A satellite's camera lens sticks out through a round collar on its front plate. This ring goes on the collar's front, closes the groove of a rubber ring that centres the lens, and guards the barrel. The collar is 57 mm across. Its front face, the datum, has a recess 45.1 mm across and 1.5 mm deep, with the rubber ring's groove at the bottom, and four M2 threads on a 25.3 mm radius. The barrel is 41 mm in diameter and ends in a 45 mm rim that starts 36.5 mm ahead of the datum. The lens, 250 g, is screwed in by hand from the front after this ring is on, so at least 15 mm of barrel must stay bare behind the rim. Launch brings 10 g. Two are needed a year.

Leaving room for the fingers gives the length: at 20.5 mm the ring leaves 16 mm of barrel bare. All the surfaces that matter are round and on one axis, so I turn it from 6061 and drill it afterwards.

A pilot 45 mm across and 1.4 mm long centres it in the collar's recess and closes the rubber ring's groove. Inside it a lip bored 41.6 mm runs close round the barrel. At 10 g the lens pulls with 25 N, and if the rubber gives, the lip catches the barrel after 0.3 mm. In front of the lip the bore opens to 43.5 mm, so only a short length needs the close fit.

The outside follows the collar's 57 mm and carries three shallow grooves. Four M2 screws run the whole length, with their heads sunk 2 mm into the front face. Four more blind holes lie between them.

CAD program (OpenSCAD, mm):

```openscad
// Collar ring.

$fn = 192;

COLLAR_D = 57;
RING_L = 20.5;
RING_BORE = 43.5;
RING_SCREW_R = 25.3;
RING_HOLE = 2.2;
RING_GROOVES = [1.2, 2.6, 4];
RING_GROOVE_W = 0.4;
RING_GROOVE_D = 56.5;
RING_PILOT = [45, 1.4];  // diameter, length
RING_LIP = [41.6, 4];    // diameter, height
CAP_HEAD = 3.8;          // M2, ISO 4762
eps = 0.01;

module circle_of(radius, start)
    for (k = [0:3])
        rotate(start + 90 * k) translate([radius, 0, 0]) children();

// A hole down from z = 0
module hole(d, depth)
    translate([0, 0, -depth]) cylinder(d = d, h = depth + eps);

// A body of revolution about z through [diameter, z] corners.
module turned(corners)
    rotate_extrude() polygon([for (c = corners) [c[0] / 2, c[1]]]);

module groove()
    difference() {
        cylinder(d = COLLAR_D + 2, h = RING_GROOVE_W);
        translate([0, 0, -eps]) cylinder(d = RING_GROOVE_D, h = RING_GROOVE_W + 2 * eps);
    }

module ring() {
    pilot = RING_PILOT[0];
    long = RING_PILOT[1];
    lip = RING_LIP[0];
    lip_l = RING_LIP[1];

    difference() {
        turned([
            [lip, -long], [pilot - 0.6, -long], [pilot, 0.3 - long], [pilot, 0],
            [COLLAR_D - 0.6, 0], [COLLAR_D, 0.3],
            [COLLAR_D, RING_L - 0.3], [COLLAR_D - 0.6, RING_L],
            [RING_BORE, RING_L], [RING_BORE, lip_l + 1], [lip, lip_l]
        ]);
        for (z = RING_GROOVES)
            translate([0, 0, z]) groove();
        translate([0, 0, RING_L]) {
            circle_of(RING_SCREW_R, 45) {
                hole(2.2, RING_L + eps);
                hole(CAP_HEAD + 0.4, 2);
            }
            circle_of(RING_SCREW_R, 0) hole(RING_HOLE, 4);
        }
    }
}

ring();
```
